Design the control panel of a stand-on mower, 1,500 a year, measured in mm forwards, left and up from the middle of its lever shaft. Its top lies at 127 and takes two 20 mm switches at (30, −140) and (−55, −140), a fuel-spill cup 90 wide and 140 long whose round end is centred on (−115, −55) and which extends to the left, and a 12 mm brake handle that rises from the shaft, upright when set and 20° back when released, which the panel must stop at both ends and guide sideways, with a catch under the panel pushing up to 125 N. It is screwed with M6 screws at (138, ±165, 25) in front and, behind, with 4.8 mm screws through a wall that leans 25° forwards into the pad on that wall, at (−198, ±130, 78); 18 mm lever tubes swing past at ±203, side walls stand at ±241, and rain falls on it.

The panel is a cover with openings, so I fold it from one sheet of 2 mm DC01: a front flange, a sloped nose, a flat top and a 72 mm lip that lies against the leaning wall. All openings are laser-cut before folding. It is powder-coated after the catch's bracket is welded underneath.

The top is 370 mm wide, which leaves 9 mm to the lever tubes on each side. Below them, the front flange widens to 480 mm and closes the space between the side walls with 1 mm to spare at each.

The brake slot does the guiding. It is 13 mm wide, so the 12 mm handle has 0.5 mm on each side and its edge backs the handle against the catch. Its front end stops the handle upright. At 127 mm above the shaft, 20° of swing needs the rear end 52.6 mm behind the shaft, which makes the slot 58.6 mm long.

The switches get 20.5 mm holes, and the cup drops into a matching oblong.

CAD program (OpenSCAD, mm):

```openscad
// Console. x is forward, y left and z up; the middle of the lever shaft lies at (315, 0, 1045).

$fn = 96;
eps = 0.01;

SIDES = [-1, 1]; // right, left

function polar(r, angle, centre = [0, 0]) = centre + r * [cos(angle), sin(angle)];

SKIN = 2;
SHEET = 4;
M6_HOLE = 6.6;
LINK_PLAY = 0.5;
TOWER_Y = 245;
CONSOLE_X = 453;
CONSOLE_Z = 1172;
TOWER_IN = TOWER_Y - SHEET;
CONSOLE_SCREW = [165, 1070];
BACK_LEAN = 25;
BACK_TOP = [130, 1150];
PAD_SCREWS = [for (s = SIDES) [-30, s * 130]];
PIVOT = [315, 1045];
LEVER_Y = 203;
BRAKE_D = 12;
BRAKE_SWING = 20;
PANEL_D = 20.5;
PANEL_HOLES = [[345, -140], [260, -140]];
TANK_X = 137;
FILLER = [63, -55];
CUP_R = 45;
CUP_L = 50;

rise = CONSOLE_Z - BACK_TOP[1];
corner = [BACK_TOP[0] + rise * tan(BACK_LEAN) + SKIN / cos(BACK_LEAN), CONSOLE_Z];
slot = ((CONSOLE_Z - PIVOT[1]) * sin(BRAKE_SWING) + BRAKE_D / 2) / cos(BRAKE_SWING);
gate = BRAKE_D / 2 + LINK_PLAY; // the slot's edge holds the brake handle against its detent ball

function left(v) = [-v[1], v[0]];
function way(a, b) = (b - a) / norm(b - a);

// Arc of radius r about the centre of a bend at p, between the ways a and b.
function bend(p, a, b, axis, r) =
    let (
        centre = p + left(a + b) * axis / (1 + a * b),
        start = atan2(a[1], a[0]) - 90,
        turn = acos(a * b),
        steps = ceil($fn * turn / 360)
    )
    [for (i = [0:steps]) polar(r, start + turn * i / steps, centre)];

// One face of a bent sheet, at depth d to the left of the points.
function face(points, t, d) =
    let (
        last = len(points) - 1,
        ways = [for (i = [0:last - 1]) way(points[i], points[i + 1])]
    )
    concat(
        [points[0] + left(ways[0]) * d],
        [for (i = [1:last - 1])
            each bend(points[i], ways[i - 1], ways[i], 2 * t, 2 * t - d)],
        [points[last] + left(ways[last - 1]) * d]
    );

// A bent sheet that lies left of the points (x, z), with inside radius t; all bends turn left.
module strip(points, t, width) {
    far = face(points, t, t);
    rotate([90, 0, 0])
        linear_extrude(width, center = true)
            polygon(concat(
                face(points, t, 0),
                [for (i = [len(far) - 1:-1:0]) far[i]]
            ));
}

module rounded_rect(size, r) {
    offset(r)
        square([size[0] - 2 * r, size[1] - 2 * r], center = true);
}

// Sheet behind the front face, drawn in (y, z).
module front(over = 0) {
    translate([CONSOLE_X - SKIN - over, 0, 0])
        rotate([90, 0, 90])
            linear_extrude(SKIN + 2 * over)
                children();
}

// Cutter through the top sheet, drawn in (x, y).
module top_cut() {
    translate([0, 0, CONSOLE_Z - SKIN - eps])
        linear_extrude(SKIN + 2 * eps)
            children();
}

// x runs up the back wall, z toward the operator
module back_at() {
    translate([BACK_TOP[0], 0, BACK_TOP[1]])
        rotate([0, BACK_LEAN - 90, 0])
            children();
}

module console() {
    strip(
        [
            [CONSOLE_X, 1042],
            [CONSOLE_X, 1106],
            [430, CONSOLE_Z],
            corner,
            polar(72, -90 - BACK_LEAN, corner)
        ],
        SKIN,
        2 * (LEVER_Y - 18)
    );
}

module flange() {
    front()
        translate([0, (1042 + 1100) / 2])
            rounded_rect([2 * (TOWER_IN - 1), 1100 - 1042], 3);
}

module panel_holes() {
    top_cut()
        for (p = PANEL_HOLES)
            translate(p)
                circle(d = PANEL_D);
}

module filler() {
    top_cut()
        translate([TANK_X + FILLER[0], FILLER[1]])
            hull()
                for (y = [0, CUP_L])
                    translate([0, y])
                        circle(CUP_R, $fn = 192);
}

module brake_slot() {
    top_cut()
        translate([PIVOT[0] + (BRAKE_D / 2 - slot) / 2, 0])
            rounded_rect([slot + BRAKE_D / 2, 2 * gate], 3);
}

module pad_holes() {
    back_at()
        for (p = PAD_SCREWS)
            translate([p[0], p[1], -5])
                cylinder(h = 5, r = 2.75);
}

module screw_holes() {
    front(eps)
        for (s = SIDES)
            translate([s * CONSOLE_SCREW[0], CONSOLE_SCREW[1]])
                circle(d = M6_HOLE);
}

difference() {
    union() {
        console();
        flange();
    }
    panel_holes();
    filler();
    brake_slot();
    pad_holes();
    screw_holes();
}
```
